This wall closes the tail of a drone's body and carries its engine. The body there is about 310 mm wide and 260 mm high outside, with a 1.4 mm shell, and narrows aft. The wall is bonded into it.

Positions are from the crankshaft's axis, to port and up:
- engine: four pairs of rubber bushes at ±45, ±45, with 14 mm spigots that enter 4.5 mm from each face
- two M6 bolts to struts at ±45, +82, each with 2.5 kN of preload on 18 mm washers
- two keels, 3 mm thick, centred at ±107.5, −90, with tenons 16 mm high
- hose and cable grommets for 16 mm holes at ±70, +70
- fuel filter, M6 stud, at −100, +15
- ignition box, 2.9 mm tapping screws at ±41, −92
- charger, the same screws, at +104, ±41

The engine weighs 5 kg, with its centre 185 mm aft, and thrusts 305 N. Design for 3 g. Heat and petrol are on the aft side, and the 25 litre fuel tank is ahead. We build 40 a year.

At 3 g the engine's weight makes 5 × 29.4 × 0.185 = 27 N m. Over bolt rows 90 mm apart that is 150 N a bolt, plus 76 N of thrust. These are small forces on a wide panel, so stiffness and screw grip matter more than strength.

I use 9 mm plywood, laser-cut. The two 4.5 mm spigots then meet in the middle, and the tapping screws have depth to hold in. Under the strut bolts, 2.5 kN on an 18 mm washer is 11 MPa, which the plywood bears.

The outline follows the inside of the shell and allows for its taper across the thickness, so the wall can be bonded all round. The keel slots are 6.75 mm wide. The keels lie against their inner walls, and glue fills the rest. The screw pilots are 2.2 mm and drilled. Otherwise the wall stays closed, to hold back fire, and it gets intumescent paint. The two grommets still leave it open: their hoses and leads fill less than a third of each 12.5 mm bore. Both must be packed with fire-stop mastic before the engine is run.

CAD program (CadQuery, mm):

```python
"""Firewall. The sketch's x runs to port and its y up from the ground, with the crankshaft's axis at 0, 520; the plate's z points forward."""

import math
import cadquery as cq

FIT = 0.2  # play of a tab in its slot
DRAFT = 3
SKIRT = 8  # a half body reaches this far past its parting
POD_WALL = 1.4
POD_ROWS = [
    (-1050, 5, 484, 492, 0, 0, 2, 2), (-1041, 30, 464, 513, 0, 0, 2, 2), (-1015, 66, 436, 545, 0, 0, 2, 1.9),
    (-970, 105, 406, 582, 0, 0, 2.1, 1.9), (-900, 146, 376, 622, 10, 0, 2.1, 1.9), (-800, 184, 353, 662, 30, 0, 2.2, 2),
    (-650, 215, 338, 699, 60, 0, 2.3, 2), (-450, 233, 333, 724, 90, 0, 2.4, 2.1), (-280, 238, 333, 734, 105, 0, 2.4, 2.1),
    (-50, 236, 333, 734, 105, 0, 2.4, 2.2), (200, 224, 333, 722, 105, 0, 2.4, 2.2), (450, 206, 333, 698, 105, 0, 2.4, 2.2),
    (650, 188, 333, 670, 105, 0, 2.4, 2.2), (750, 174, 350, 652, 70, 0, 2.4, 2.2), (830, 148, 386, 628, 35, 0, 2.3, 2.2), (880, 128, 412, 610, 15, 0, 2.3, 2.2)]
POD_END = 815
CHINE_NOSE, CHINE_TAIL = [(-1120, 485), (-830, 498)], (900, 500)  # the chine runs from here into the wing's chord line and out again
CHINE_JOINS, CHINE_BLENDS = (-185, 610), (900, 500, 200)
FIREWALL = 9
HOSE_WAY = (70, 590, 16)
HARDPOINT = (212, 88, 20)
KEEL = 3
KEEL_TENON = 16
LONGERON_AT = (45, 602)
FIREWALL_TENON_Z = 430
INCIDENCE = 1.6
WING_Z = 623
ENGINE_Z = 520
ENGINE_BOLTS = 90
BUFFER_SPIGOT = 14
IGNITION = (70, 42, 26)
IGNITION_Z = 428
FUEL_FILTER_AT = (-100, 535)
CHARGER, CHARGER_AT = (70, 42, 26), (104, 520)  # upright on the firewall
TRAIL_SLOPE = math.tan(math.radians(INCIDENCE))
FIREWALL_Y = POD_END - 1 - FIREWALL / 2
KEEL_X = (HARDPOINT[0] + KEEL) / 2


def blend(rows, share):
    """The row at that share of the way through rows, on curves that never overshoot them."""
    steps = [math.hypot(b[0] - a[0], 2 * max(abs(v - u) for u, v in zip(a[1:4], b[1:4]))) for a, b in zip(rows, rows[1:])]
    rates = [[(v - u) / h for u, v in zip(a, b)] for a, b, h in zip(rows, rows[1:], steps)]
    slopes = [rates[0], *([2 * p * q / (p + q) if p * q > 0 else 0 for p, q in zip(a, b)] for a, b in zip(rates, rates[1:])), rates[-1]]
    run, k = share * sum(steps), 0
    while k < len(steps) - 1 and run > steps[k]:
        run, k = run - steps[k], k + 1
    t, h = run / steps[k], steps[k]
    return [(1 + 2 * t) * (1 - t) ** 2 * a + t * (1 - t) ** 2 * h * p + t * t * (3 - 2 * t) * b + t * t * (t - 1) * h * q
            for a, b, p, q in zip(rows[k], rows[k + 1], slopes[k], slopes[k + 1])]


def solve(rising, low, high):
    """Where a rising function passes zero."""
    for _ in range(36):
        middle = (low + high) / 2
        low, high = (low, middle) if rising(middle) > 0 else (middle, high)
    return middle


CHINE = [*CHINE_NOSE, *((y, WING_Z - y * TRAIL_SLOPE) for y in CHINE_JOINS), CHINE_TAIL]


def chine(y):
    """Height of the pod's chine: straight runs with blended corners."""
    slopes = [(b[1] - a[1]) / (b[0] - a[0]) for a, b in zip(CHINE, CHINE[1:])]
    z = CHINE[0][1] + slopes[0] * (y - CHINE[0][0])
    for (corner, _), before, after, radius in zip(CHINE[1:], slopes, slopes[1:], CHINE_BLENDS):
        half, past = radius * abs(after - before) / 2, y - corner
        z += (after - before) * (past if past > half else max(past + half, 0) ** 2 / (4 * half))
    return z


def arch(side, share):
    """The pod's section above (side 1) or below its parting, from the port rim to the middle, with the length run along it."""
    y, wide, bottom, top, flat_bottom, flat_top, full_bottom, full_top = blend(POD_ROWS, share)
    far, flat, full = (top, flat_top, full_top) if side > 0 else (bottom, flat_bottom, full_bottom)
    base = chine(y) - side * SKIRT
    lean, points = math.tan(math.radians(DRAFT)) * abs(far - base), []
    for k in range(241):
        turn = (1 - math.cos(k * math.pi / 240)) * math.pi / 4
        rise = math.sin(turn) ** (2 / full)
        points.append((flat + (wide - flat - lean * rise) * abs(math.cos(turn)) ** (2 / full), y, base + (far - base) * rise))
    points.append((-0.5, y, far))
    headings = [math.atan2(abs(b[2] - a[2]), a[0] - b[0]) for a, b in zip(points, points[1:])]
    corners = [abs(u - v) * wide * 0.6 * (side < 0) for u, v in zip(headings, headings[1:])]  # a flat belly needs close points round its corners
    run = [0]
    for a, b, corner in zip(points, points[1:], [*corners, 0]):
        run.append(run[-1] + math.dist(a, b) + corner)
    return points, run


def hull_point(side, share, round_):
    """The point of the pod's skin at that share of its length and of the way round from the rim to the middle."""
    points, run = arch(side, share)
    along = round_ * (run[-1] - 0.5)
    i = 0
    while i < len(run) - 2 and run[i + 1] <= along:
        i += 1
    t = (along - run[i]) / (run[i + 1] - run[i])
    return cq.Vector(*(a + (b - a) * t for a, b in zip(points[i], points[i + 1])))


def hull_normal(side, share, round_):
    lengthwise = hull_point(side, min(share + 0.001, 1), round_) - hull_point(side, max(share - 0.001, 0), round_)
    if round_ == 1:
        return cq.Vector(0, -lengthwise.z, lengthwise.y).normalized() * side
    crosswise = hull_point(side, share, min(round_ + 0.01, 1)) - hull_point(side, share, max(round_ - 0.01, 0))
    return lengthwise.cross(crosswise).normalized() * side


def share_at(y):
    return solve(lambda share: blend(POD_ROWS, share)[0] - y, 0, 1)


def hull_outline(side, y, thick, inset):
    """x and z of a bulkhead of that thickness at y that keeps the inset from the skin, from the port rim round to starboard."""
    share, port = share_at(y), []
    for k in range(1, 15):
        point, normal = hull_point(side, share, k / 14), hull_normal(side, share, k / 14)
        flat = math.hypot(normal.x, normal.z)
        back = (inset + abs(normal.y) * thick / 2) / flat ** 2
        port.append((point.x - normal.x * back, point.z - normal.z * back))
    port[-1] = (0, port[-1][1])
    return port + [(-x, z) for x, z in port[-2::-1]]


def grid(wide, long):
    return [(i * wide / 2, j * long / 2) for i in (1, -1) for j in (1, -1)]


M6_HOLE = 6.6
PILOT = 2.2


def sides(x, y):
    return [(x, y), (-x, y)]


def ear_holes(size):
    return sides(size[0] / 2 + 6, 0)


lower = hull_outline(-1, FIREWALL_Y, FIREWALL, POD_WALL + 0.1)
upper = hull_outline(1, FIREWALL_Y, FIREWALL, POD_WALL + 0.1)[::-1]

# The slots take the tenons at the ends of two keels. They lie against the inner walls; glue fills what the laser must cut wider.
slot_wide = 0.75 * FIREWALL

result = (
    cq.Workplane("XY")
    .workplane(offset=-FIREWALL / 2)
    .spline(lower, parameters=list(range(len(lower))))
    .lineTo(*upper[0])
    .spline(upper[1:], parameters=list(range(len(upper))), includeCurrent=True)
    .close()
    .pushPoints([(x, ENGINE_Z + z) for x, z in grid(ENGINE_BOLTS, ENGINE_BOLTS)])
    .circle(BUFFER_SPIGOT / 2)
    .pushPoints(sides(KEEL_X + (slot_wide - KEEL - FIT) / 2, FIREWALL_TENON_Z))
    .rect(slot_wide, KEEL_TENON + FIT)
    .pushPoints([FUEL_FILTER_AT, *sides(*LONGERON_AT)])
    .circle(M6_HOLE / 2)
    .pushPoints(sides(*HOSE_WAY[:2]))
    .circle(HOSE_WAY[2] / 2)
    .pushPoints([(x, IGNITION_Z) for x, _ in ear_holes(IGNITION)])
    .circle(PILOT / 2)
    .pushPoints([(CHARGER_AT[0], CHARGER_AT[1] + z) for z, _ in ear_holes(CHARGER)])
    .circle(PILOT / 2)
    .extrude(FIREWALL)
)
```
